You are designing the spindle on which a wheel unit swivels under its vehicle. z = 0 is the underside of the mounting flange; everything else lies below.

- Flange: pilot bore 30 mm, 3.5 deep; eight M5 threads on 72 mm; a hole for a 10 mm stop pin at radius 35.5, whose tip must reach z −12.5.
- Seal: runs on 35 mm, z −7.5 to −12.5. The column round the spindle turns with the wheel unit and ends at z −7.5.
- Taper bearings, 30 mm bore: z −14 to −26 and −39 to −51.
- Locknut M30 x 1.5: z −51 to −57.
- Encoder hub, 26 mm bore: z −57.5 to −63.5, clamped by a set screw.
- A 20 mm lift screw rises inside to z −12. It must be greased from the side.

It carries 9.8 kN down, 290 N m of bending at the upper bearing and 5.6 kN on the pin. Room: radius 75. Make 200 a year.

The bending decides the material. At the upper bearing the section is 30 mm outside and 22 inside, with a modulus of 1,880 mm³, so 290 N m gives 154 MPa. Quenched and tempered 42CrMo4 has a wide margin. Seats, thread and bore are turned in one chucking, so both bearings share one axis.

The 22 mm bore clears the lift screw and ends at z −5.5, 6.5 mm above its tip.

The head is 96 mm across and 7 thick, which leaves 0.5 mm over the column. Eight countersunk M5 screws enter from below and lie flush, clear of the column's top. A 3 mm high pilot centres the flange, and the pressed stop pin passes through the head into it and fixes its angle.

A flat on the head's rim takes a grease nipple. Its drilled way meets the end of the bore, right above the screw. A flat on the tail seats the encoder's set screw.

CAD program (CadQuery, mm):

```python
"""Neck. The swivel's spindle; z = 0 is the face under the top flange, and the lift screw enters its bore. The pilot centres the flange and the stop pin clocks it."""

import math
import cadquery as cq

TAP_DRILL = {2.5: 2.05, 3: 2.5, 4: 3.3, 5: 4.2, 6: 5, 8: 6.8}
CLEAR = {2.5: 2.9, 3: 3.4, 4: 4.5, 5: 5.5, 6: 6.6}
PRESS_HOLE = {5: 4.98, 10: 9.98, 47: 46.96, 110: 109.98}  # P7 for dowels and taper cups, N7 for ball bearings
SINK = {4: 8.96, 5: 11.2}  # ISO 10642
DRILL_POINT, LEAD_IN = 140, 0.5
FLANGE_T = 10
FLANGE_TOP = 164
FLANGE_Z = FLANGE_TOP - FLANGE_T
COLUMN_Z = 56.5
COLUMN_RIB = (58.5, 71.5)
TAPER_BEARING, LIP_SEAL = (30, 47, 12), (35, 47, 5)  # 32906
NECK_HEAD, NECK_PILOT, NECK_PILOT_PLAY, NECK_PCD, NECK_SCREWS = (96, 7), (30, 3), 0.1, 72, 8
NECK_L, NECK_TAIL, NECK_FLAT, NECK_BORE = 63.5, (26, 6.5), 12.4, (22, 58)
NIPPLE_FLAT, NIPPLE_THREAD, GREASE_WAY_L = 43, 6, 35  # from a flat on the neck's head onto the lift screw
STOP_R = 35.5
STOP_PIN = (10, 18)


def chamfered(*points):
    """A profile of (diameter, z); a third figure breaks that corner."""
    out = []
    for k, (d, z, *size) in enumerate(points):
        for other in (points[k - 1], points[(k + 1) % len(points)]) if size else ():
            share = size[0] / math.hypot((other[0] - d) / 2, other[1] - z)
            out.append((d + (other[0] - d) * share, z + (other[1] - z) * share))
        if not size:
            out.append((d, z))
    return out


def point_length(d):
    return d / 2 / math.tan(math.radians(DRILL_POINT / 2))


def turned(profile, plane="XZ", origin=(0, 0, 0)):
    """A turned piece, from (diameter, height) along the plane's own y."""
    return (
        cq.Workplane(plane, origin=origin)
        .polyline([(d / 2, h) for d, h in profile])
        .close()
        .revolve(360, (0, 0, 0), (0, 1, 0))
    )


def block(x, y, z):
    """A box between the limits given for each axis."""
    return cq.Workplane("XY", origin=(x[0], y[0], z[0])).box(x[1] - x[0], y[1] - y[0], z[1] - z[0], centered=False)


UPPER_BEARING_Z, LOWER_BEARING_Z = COLUMN_Z + COLUMN_RIB[1], COLUMN_Z + COLUMN_RIB[0] - TAPER_BEARING[2]
NECK_SHOULDER = UPPER_BEARING_Z + TAPER_BEARING[2] - FLANGE_Z
NECK_THREAD = (NECK_TAIL[1] - NECK_L, LOWER_BEARING_Z + 2 - FLANGE_Z)  # M30x1.5
NECK_PROFILE = chamfered(
    (NECK_BORE[0], -NECK_L), (NECK_TAIL[0] - 0.05, -NECK_L, LEAD_IN), (NECK_TAIL[0] - 0.05, NECK_THREAD[0]), (TAPER_BEARING[0], NECK_THREAD[0], 1),
    (TAPER_BEARING[0], NECK_SHOULDER), (LIP_SEAL[0], NECK_SHOULDER, LEAD_IN), (LIP_SEAL[0], -NECK_HEAD[1]), (NECK_HEAD[0], -NECK_HEAD[1], LEAD_IN),
    (NECK_HEAD[0], 0), (NECK_PILOT[0] - NECK_PILOT_PLAY, 0), (NECK_PILOT[0] - NECK_PILOT_PLAY, NECK_PILOT[1], LEAD_IN), (0, NECK_PILOT[1]),
    (0, NECK_BORE[1] - NECK_L + point_length(NECK_BORE[0])), (NECK_BORE[0], NECK_BORE[1] - NECK_L))
NIPPLE = (0, NIPPLE_FLAT, -NECK_HEAD[1] / 2)

UNDER_HEAD = cq.Plane(origin=(0, 0, -NECK_HEAD[1]), xDir=(1, 0, 0), normal=(0, 0, -1))

grease_way = turned(
    [(0, 0), (4, 0), (4, -NIPPLE_THREAD), (TAP_DRILL[4], -NIPPLE_THREAD), (TAP_DRILL[4], -GREASE_WAY_L),
     (0, -GREASE_WAY_L - point_length(TAP_DRILL[4]))],
    "XY", NIPPLE)

neck = (
    turned(NECK_PROFILE)
    .copyWorkplane(cq.Workplane(UNDER_HEAD))
    .polarArray(NECK_PCD / 2, 22.5, 360, NECK_SCREWS)
    .cskHole(CLEAR[5], SINK[5], 90)
    .copyWorkplane(cq.Workplane("XY"))
    .pushPoints([(0, -STOP_R)])
    .hole(PRESS_HOLE[STOP_PIN[0]])
    .cut(block((-NECK_HEAD[0], NECK_HEAD[0]), (NIPPLE_FLAT, NECK_HEAD[0]), (-NECK_HEAD[1], 0)))
    .cut(block((-NECK_TAIL[0], NECK_TAIL[0]), (NECK_FLAT, NECK_TAIL[0]), (-NECK_L, NECK_THREAD[0])))
    .cut(grease_way)
)

result = neck
```
